The first wheel after a servo's motor turns fast and carries little. It lies in a thin gap just above the deck. Datum: its axis, with z = 0 on the deck.

- Driven by the motor's brass pinion: 10 teeth, module 0.3, 20°, shift +0.4, 9.64 mm away, from z = -0.6 to 1.6. That distance includes 0.04 mm for the motor's play.
- The next wheel turns above z = 1.55.
- A fixed post stands 8.48 mm from the axis.
- Pressed on a steel pinion from whose full teeth, ending at z = 1.2, a stub reaches down to z = 0.1. The stub has 11 teeth, module 0.3, shift +0.4, shortened to 3.6 mm across.
- Up to 5,560 rpm, reversing constantly; 0.026 N m with the motor stalled.
- Keep it light. It runs in grease.
- 10,000 pieces a year.

0.026 N m at a pitch radius of 8.1 mm is only 3.2 N on the teeth. Steel would be wasted weight here, so the wheel is 7075-T6, hard anodised so that the teeth don't wear against brass.

The nominal centre distance of 9.6 mm gives 54 teeth. With a shift of -0.4, to match the pinion, the tips reach 8.28 mm and pass the post with 0.2 mm to spare.

It is a flat disc, 0.9 mm thick, from z = 0.3 to 1.2. That leaves 0.3 mm over the deck and 0.35 mm under the next wheel, and puts its top face against the pinion's full teeth, which set its height.

The blank is turned, the hole broached and the teeth hobbed, a little thin to leave room for the coat and for backlash. The hole has the form of the stub's teeth, 0.03 mm tight, and is countersunk on the side where the stub enters. It is plugged while the wheel is anodised: the coat grows 0.0125 mm on each surface, and would make the hole 0.055 mm tight.

The part in build123d (millimetres):

```python
"""First wheel, about its axis. Its underside is on z = 0 here, which is 0.3 mm above the deck."""

from math import acos, cos, pi, radians, sin, tan
from build123d import *

LEAD_IN = 0.3
PRESSURE_ANGLE, BACKLASH = 20, 0.02  # backlash comes off each tooth
ANODISE_ROOM = 0.025  # the hard coat grows by so much on a tooth of the two aluminium wheels
STAGE_1 = (0.3, 10, 54, 0.4, 2 * BACKLASH + ANODISE_ROOM)
STAGE_2 = (0.3, 11, 50, 0.4, BACKLASH + ANODISE_ROOM)
TIGHT = 0.03


def pinion_of(stage):
    return stage[0], stage[1], stage[3], BACKLASH


def wheel_of(stage):
    return stage[0], stage[2], -stage[3], stage[4]


def tip_r(gear):
    return gear[0] * (gear[1] / 2 + 1 + gear[2])


def root_r(gear):
    return gear[0] * (gear[1] / 2 - 1.25 + gear[2])


WHEEL_1_Z, WHEEL_1_T = 15.7, 0.9
PINION_1_Z = 15.5
PINION_3_Z = 18.35
STUB_1_D = 3.6


def polar(r, angle):
    return r * cos(angle), r * sin(angle)


def tooth_flank(gear, tip=None, grow=0.0):
    """Radius and half tooth angle at the root, and at three points up an involute flank. grow moves the outline outward."""
    module, teeth, shift, thinning = gear
    alpha, pitch_r = radians(PRESSURE_ANGLE), module * teeth / 2
    base, root, tip = pitch_r * cos(alpha), root_r(gear) + grow, (tip or tip_r(gear)) + grow
    thick = module * (pi / 2 + 2 * shift * tan(alpha)) - thinning + 2 * grow / cos(alpha)
    start = max(base, root)
    involute = lambda a: tan(a) - a
    half = lambda r: thick / (2 * pitch_r) + involute(alpha) - involute(acos(min(base / r, 1)))
    return [(root, half(start))] + [(r, half(r)) for r in (start, (start + tip) / 2, tip)]


def toothed(gear, tip=None, grow=0.0):
    """The outline of a spur gear, with a tooth on +X."""
    foot, *flank = tooth_flank(gear, tip, grow)
    step = 2 * pi / gear[1]
    with BuildSketch(mode=Mode.PRIVATE) as outline:
        with BuildLine():
            for middle in (k * step for k in range(gear[1])):
                for side in (-1, 1):
                    points = [polar(r, middle + side * half) for r, half in flank]
                    ThreePointArc(*points)
                    if flank[0][0] > foot[0]:
                        Line(polar(foot[0], middle + side * foot[1]), points[0])
                ThreePointArc(*[polar(flank[-1][0], middle + side * flank[-1][1]) for side in (-1, 0, 1)])
                ThreePointArc(*[polar(foot[0], middle + a) for a in (foot[1], step / 2, step - foot[1])])
        make_face()
    return outline.sketch


def turned(profile):
    """A solid of revolution about Z from its half section, as (radius, z)."""
    with BuildPart(mode=Mode.PRIVATE) as solid:
        with BuildSketch(Plane.XZ):
            Polygon(*profile, align=None)
        revolve(axis=Axis.Z)
    return solid.part


PINION_1 = (pinion_of(STAGE_2), STUB_1_D, WHEEL_1_Z + WHEEL_1_T - PINION_1_Z, PINION_3_Z - PINION_1_Z)


def stub_hole(pinion):
    """The broached hole in a wheel, tight on its pinion's shortened teeth."""
    return toothed(pinion[0], pinion[1] / 2, grow=-TIGHT / 2)


def stub_mouth(pinion):
    """The countersink that leads the stub into that hole; the wheel's face is on z = 0."""
    r = root_r(pinion[0])
    return turned([(0, 0), (0, -2 * LEAD_IN), (r - LEAD_IN, -2 * LEAD_IN), (r + LEAD_IN, 0)])


stage = STAGE_1
thick = WHEEL_1_T
pinion = PINION_1

with BuildPart() as wheel:
    with BuildSketch():
        add(toothed(wheel_of(stage)))
        add(stub_hole(pinion), mode=Mode.SUBTRACT)
    extrude(amount=thick)
    with Locations((0, 0, thick)):
        add(stub_mouth(pinion), mode=Mode.SUBTRACT)

result = wheel.part
```
